This is the landing leg of a 38.6 kg spraying drone. It leans outward 19.5° and joins the belly to a skid. Take the skid's axis as datum and measure up the leg.

- Skid: an 18 mm tube crossing square at zero. A split clamp of 20 mm bore holds the leg up to 40 mm.
- Cross bar to the opposite leg: clamped at 127 mm.
- Tank clamp, 20 mm bore: at 312 mm. One leg has another at 448 mm, for the battery plug.
- Belly: at 522 mm. Its socket, 20.05 mm bore, takes the leg from 480 mm up, with an M4 cross bolt at 494 mm, parallel to the skid.

A 3 g landing brings 284 N straight up at the skid. The bar holds the legs from spreading. Bent legs are replaced by the operator, so keep it simple and cheap to stock. 8,000 a year, in fertiliser and mud.

The clamps and the socket fix the outside at 20 mm, which leaves wall, material and ends to choose.

The worst bending is at the cross bar. The skid lies 127.3 × sin 19.5° = 42.5 mm further out, so the moment is 284 × 0.0425 = 12 N·m. A 1.5 mm wall has a section modulus of 375 mm³, which gives 32 MPa. That is low for 6061-T6, and leaves strength for landings on one skid. The bar pulls inward with 284 × 174 / 372 = 133 N, so the leg pushes on its cross bolt with 284 × cos 19.5° + 133 × sin 19.5° = 312 N. That gives 312 / (2 × 1.5 × 4) = 26 MPa on the hole.

The leg is stock tube, sawn to 505 mm, drilled once at 4.2 mm and anodised. It starts at 12 mm, 3 mm clear of the skid, and ends 5 mm below the belly, so neither end has to be cut to an angle. All four legs are the same.

CAD program (OpenSCAD, mm):

```openscad
// Leg.

$fn = 96;

ARM_Z = 538;  // arm axes above the floor
DECK_H = 28;
SKID_Z = 18;
LEG_D = 20;
LEG_LEAN = 19.5;
TUBE_WALL = 1.5;
LEG_COS = cos(LEG_LEAN);
BELLY_Z = ARM_Z - DECK_H;
LEG_RUN = (BELLY_Z - SKID_Z) / LEG_COS;  // skid axis to belly, along the leg
LEG_START = 12;
LEG_END = LEG_RUN - 5;
LEG_BOLT = 28;
LEG_BOLT_D = 4.2;
eps = 0.1;

module sleeve_of(outside, bore, z0, z1) {
    translate([0, 0, z0])
        difference() {
            cylinder(d = outside, h = z1 - z0);
            translate([0, 0, -eps])
                cylinder(d = bore, h = z1 - z0 + 2 * eps);
        }
}

module leg() {
    difference() {
        sleeve_of(LEG_D, LEG_D - 2 * TUBE_WALL, LEG_START, LEG_END);
        translate([0, -LEG_D / 2 - eps, LEG_RUN - LEG_BOLT])
            rotate([-90, 0, 0])
                cylinder(d = LEG_BOLT_D, h = LEG_D + 1);
    }
}

leg();
```
